- Closes the underside of a small servo, supports its circuit board's edge and traps the lead's strain relief.
- Datum: middle of the underside, x toward the lead; mm.
- Middle case: outline 40.5 × 21, seam at z 4.2; recess 38.8 × 18.6, corners cut 5.4 and rounded 2.5, ending at x 18.55; notch for the strain relief 5.8 wide, from the seam up to z 4.4.
- Board underside: z 5.1.
- Motor: Ø16 at x −7.5, underside z 1.0.
- Four M2 pan-head screws from below on 36 × 16.5, heads Ø3.5 × 1.3, not to stand proud.
- Strain relief, centre z 2.85: neck 5.8 wide and 3.5 high, round a lead 1.4 thick, to be squeezed to 3.1; it passes a wall 1.7 thick. Its keeper inside is 8.6 × 4.1 × 1.6.
- Dust, vibration, motor heat. 1,500 needed a year.

The motor's underside leaves 1 mm above the outer face, so the floor is 0.8 mm. Milled 6061-T6 holds that thin a floor flat, conducts heat and needs no mould.

A lip 0.8 mm high enters the middle case with 0.05 mm of clearance all round. It closes the joint against dust, and its top stops 0.1 mm under the board, which therefore can't drop. The lip ends at x 16.4, short of the strain relief.

At the lead's end the inside is squared 10.2 mm wide, so the keeper lies flat on the 1.7 mm wall. The notch is 5.8 mm wide and starts at z 1.3; with the middle case it closes to 3.1 mm and squeezes the rubber.

The four corners are cut back 1.6 mm, which hides the 1.3 mm screw heads and leaves 2.6 mm of metal under them.

The part in CadQuery (millimetres):

```python
"""Bottom cover."""

import math
import cadquery as cq

LENGTH, WIDTH, CORNER_R = 40.5, 21, 1
LOWER_SEAM = 4.2
SEAM_CHAMFER = 0.2
BASE_CHAMFER = 0.5
SCREW_X, RELIEF_H, RELIEF_R = 36, 1.6, 2.1
SCREW_Y = 16.5
SCREW_CLEAR = 2.2
LEAD_IN = 0.3
ROOM_L, ROOM_W, ROOM_CUT, ROOM_R = 38.8, 18.6, 5.4, 2.5  # eight-sided, to pass the screws
LIP_PLAY = 0.05
LIP_INSET = 0.85
LIP_H = 0.8
LIP_END = 16.4
FLOOR = 0.8
LEAD_WALL = ROOM_L / 2 - LIP_INSET  # inner face of cover and middle case at the lead's end
LEAD_Z = 2.85
NECK_W = 5.8
KEEPER_SEAT, KEEPER_SEAT_R = (4, 10.2), 0.8  # squares the cover's end for it
NOTCH_H = 3.1  # closing the case squeezes the neck's rubber by a fifth, onto the lead
UPRIGHT = (True, True, False)


def room(inset, z0, z1):
    """The eight-sided room, with its walls moved inward by the inset."""
    return (
        cq.Workplane(origin=(0, 0, z0))
        .box(ROOM_L - 2 * inset, ROOM_W - 2 * inset, z1 - z0, centered=UPRIGHT)
        .edges("|Z")
        .chamfer(ROOM_CUT - inset * (2 - math.sqrt(2)))
        .edges("|Z")
        .fillet(ROOM_R - inset)
    )


lip_top = LOWER_SEAM + LIP_H

cover = (
    cq.Workplane()
    .box(LENGTH, WIDTH, LOWER_SEAM, centered=UPRIGHT)
    .edges("|Z")
    .fillet(CORNER_R)
    .faces("<Z")
    .edges()
    .chamfer(BASE_CHAMFER)
    .faces(">Z")
    .edges()
    .chamfer(SEAM_CHAMFER)
)

# the underside's corners are relieved for the screw heads
reliefs = (
    cq.Workplane()
    .rarray(SCREW_X + 2 * RELIEF_R, SCREW_Y + 2 * RELIEF_R, 2, 2)
    .rect(4 * RELIEF_R, 4 * RELIEF_R)
    .extrude(RELIEF_H)
    .edges("|Z")
    .fillet(RELIEF_R)
)
cover = cover.cut(reliefs)

# the lip enters the middle case and keeps the board up
lip = room(LIP_PLAY, LOWER_SEAM, lip_top).faces(">Z").edges().chamfer(LEAD_IN)
cover = cover.union(lip).cut(room(LIP_INSET, FLOOR, lip_top))

screw_holes = (
    cq.Workplane(origin=(0, 0, RELIEF_H))
    .rarray(SCREW_X, SCREW_Y, 2, 2)
    .circle(SCREW_CLEAR / 2)
    .extrude(LOWER_SEAM - RELIEF_H)
)
cover = cover.cut(screw_holes)

# seat and notch for the strain relief
lip_gap = cq.Workplane(origin=(LIP_END, 0, LOWER_SEAM)).box(
    LENGTH, WIDTH, LIP_H, centered=(False, True, False)
)
keeper_seat = (
    cq.Workplane(origin=(LEAD_WALL - KEEPER_SEAT[0] / 2, 0, FLOOR))
    .box(*KEEPER_SEAT, LOWER_SEAM - FLOOR, centered=UPRIGHT)
    .edges("|Z")
    .fillet(KEEPER_SEAT_R)
)
notch = cq.Workplane(origin=(LENGTH / 2, 0, LEAD_Z - NOTCH_H / 2)).box(
    NECK_W, NECK_W, lip_top, centered=UPRIGHT
)
cover = cover.cut(lip_gap).cut(keeper_seat).cut(notch)

result = cover
```
